Steel rotors, 16 mm across, are lowered into a pulsed coil every 5 s, all shift, and bring chips with them. Design the tube that guides them and shields the coil's insulation. Heights are from its lower end, which stands on a ledge.

- 0 to 43.5: the stem of a nest, 16.3 mm, enters from below; the rotor stops on it.
- 0 to 117: an insulating wrap of 20.2 mm bore surrounds the tube.
- 120 to 124: an earth tab, 12 mm wide, its end hollowed to 20 mm diameter, is joined to it on the -X side.
- From 127: a guide bush with a 20.2 mm socket slips over it and rests on its end at 132. The bush's bore is 17 mm.

The field rises to a calculated 3.7 T within about a millisecond. No current may circle the bore, and the tube must not distort the field. If the winding fails towards the bore, the tube takes the discharge to earth. One per fixture, 40 fixtures a year.

Rubbing rotors and chips would soon wear a plastic bore, and ordinary steel would disturb the field. Stainless 316 is hard enough, practically non-magnetic, and can be welded to the earth tab.

I saw it from 20 x 1.5 mm tube and face it to 132 mm. The 17 mm bore gives the rotor 0.5 mm all round and the nest's stem 0.35. The 20 mm outside fits wrap and bush with 0.1 mm a side, so neither surface needs turning.

A closed metal tube inside a pulsed coil is a shorted turn: it would carry a large current and oppose the field. A slit 1 mm wide, cut through one wall from end to end, prevents that. It is on the +Y side, a quarter turn from the earth tab, which would close the turn again if it were welded across the slit. The remaining section, π/4 x (20² - 17²) - 1.5 = 86 mm² of steel, still conducts lengthwise to the tab if the winding fails.

The upper inside edge has a 0.5 mm chamfer, so a rotor leaving the bush does not catch on it.

CAD program (build123d, mm):

```python
"""Liner."""

from build123d import *

EDGE = 0.5  # edge break
BORE = 17
LINER_D = 20
LINER_L = 132
SLIT_W = 1
UP = (Align.CENTER, Align.CENTER, Align.MIN)


def ring(bore, outside, height):
    with BuildPart() as part:
        Cylinder(outside / 2, height, align=UP)
        Hole(bore / 2)
    return part.part


with BuildPart() as part:
    add(ring(BORE, LINER_D, LINER_L))
    chamfer(part.edges().group_by(Axis.Z)[-1].sort_by(SortBy.RADIUS)[0], EDGE)
    with Locations((0, LINER_D / 2)):  # the slit stops current from circling the bore
        Box(SLIT_W, LINER_D, LINER_L, align=UP, mode=Mode.SUBTRACT)

result = part.part
```
